Inside a hand truck's sealed controller box, one piece has to hold the circuit board and also fasten the whole box to the truck's 3 mm panel. Four M4 screws, 10 mm long, come through the panel and the box's 2.2 mm floor on a 62 by 124 mm pattern; on the same centre, the board's fixings stand on 60 by 102 mm and carry it 10 mm above that floor. The floor offers 72 by 137 mm between the corner posts, the truck bumps down kerbs and stairs all day, and 1,500 are required a year.

Screws that end in the plastic floor would work loose with the bumps. The piece is therefore a metal plate inside the box that acts as one large nut and clamps the floor between itself and the panel.

After 3 mm of panel and 2.2 mm of floor, a 10 mm screw has 4.8 mm left. Plate of 4.76 mm takes all of it, more than one diameter of thread, and the screw's end stays flush under the board. 5052-H32 is laser-cut, then drilled and tapped.

The outline is 70.5 by 134 mm, which drops in between the corner posts with room to spare. Four 4.2 mm holes take clinched standoffs for the board. Only the border has work to do, so a 46 by 112 mm window removes 65 g and leaves a frame 11 to 12 mm wide, enough for both hole patterns. Its corners are rounded by 5 mm.

The part in build123d (millimetres):

```python
"""Chassis plate. Takes the four panel screws and carries the board"""

from build123d import *

SIDES = RIGHT, LEFT = -1, 1
PLATE_5 = 4.76
CONTROL_SCREWS = (62, 124)
CHASSIS_W = 70.5
CHASSIS_L = 134
CHASSIS_WINDOW = (46, 112, 5)
STANDOFF_D = 4.2
BOARD_SCREWS = (60, 102)


def grid(spacing):
    return [(i * spacing[0] / 2, j * spacing[1] / 2) for i in SIDES for j in SIDES]


def plate(outline, thickness, holes=()):
    """A flat piece with round holes (x, y, d)."""
    with BuildPart() as piece:
        with BuildSketch():
            add(outline)
            for x, y, d in holes:
                with Locations((x, y)):
                    Circle(d / 2, mode=Mode.SUBTRACT)
        extrude(amount=thickness)
    return piece.part


with BuildSketch() as outline:
    RectangleRounded(CHASSIS_W, CHASSIS_L, 2)
    RectangleRounded(*CHASSIS_WINDOW, mode=Mode.SUBTRACT)

result = plate(outline.sketch, PLATE_5, [*((*c, 4) for c in grid(CONTROL_SCREWS)), *((*c, STANDOFF_D) for c in grid(BOARD_SCREWS))])
```
